This member closes one side of a clean-room machine's welded base, between two cross tubes.

- The cross tubes are stainless, 100 high and 50 wide with 5 mm walls. Their facing sides are 735 apart and their tops are level.
- Both cross tubes end at the middle of the member's width. The side post covers the outer half of the rear end. At the front, a gap of 23 to 25 lies between the outer half and the corner post.
- A 3 mm floor sheet is welded along the member's top, level with the cross tubes.
- A side post brings 2 kN down 25 mm behind the rear end. The nearest feet stand 785 in front of that end and 265 behind it.
- The base is wiped with water and alcohol.
- 40 are needed a year.

The member has to fill a fixed gap, carry the floor's edge and pass on the bending from the post. I use 304 tube, 100 x 50 x 5, standing upright and sawn square to 735.

The front foot takes 2000 x 240 / 1050 = 457 N. At the rear end that makes 457 x 0.785 = 0.36 kN m. With a section modulus of about 32,700 mm³, rounded corners included, the stress is only 11 MPa, so strength does not set the wall. The 5 mm wall matches the cross tubes: both sides of each weld heat alike, and the saw works from one stock.

The height of 100 brings top and underside level with the neighbours. Nothing bolts to this member, so it has no holes, and left and right are the same piece.

No neighbour covers the outer half of the front end. A plain sawn end would leave a hole there, 20 x 90 inside the walls, and water and alcohol from wiping could run in and stay. So a 3 mm plate of 304, 40 x 90, is let into the front end, welded tight all round and ground flush. It fills the whole bore, so the piece still fits on either side, and the length stays 735. The weld to the front cross tube also runs down the middle of the plate, before the corner post goes on, so that no crevice stays open between them.

The front cross tube's own ends open into the same gaps, 18 to 20 x 90 inside the walls. I ask its designer to close them with the same plate.

The model, in CadQuery:

```python
"""Front base rail."""

import cadquery as cq


def size_of(limits):
    return limits[1] - limits[0]


BASE_Z = 120
FLOOR_Z = 220
POST = 50
BASE_TUBE = (POST, FLOOR_Z - BASE_Z, 5)
END_PLATE_T = 3  # closes the front end, whose outer half no neighbour covers
CABINET_Y = 835
BASE_RAILS = {"Front base rail": (75, CABINET_Y - POST / 2)}


def box_tube(size, length, end_plate=0):
    """Along x; end_plate: the thickness of a plate welded into the -x end, flush."""
    width, height, wall = size
    outer = cq.Workplane("XY").box(length, width, height).edges("|X").fillet(1.5 * wall)
    inner = (
        cq.Workplane("XY")
        .box(length, width - 2 * wall, height - 2 * wall)
        .edges("|X")
        .fillet(0.5 * wall)
    )
    return outer.cut(inner.translate((end_plate, 0, 0)))


size = BASE_TUBE
length = size_of(BASE_RAILS["Front base rail"])

tube = box_tube(size, length, END_PLATE_T)

result = tube
```
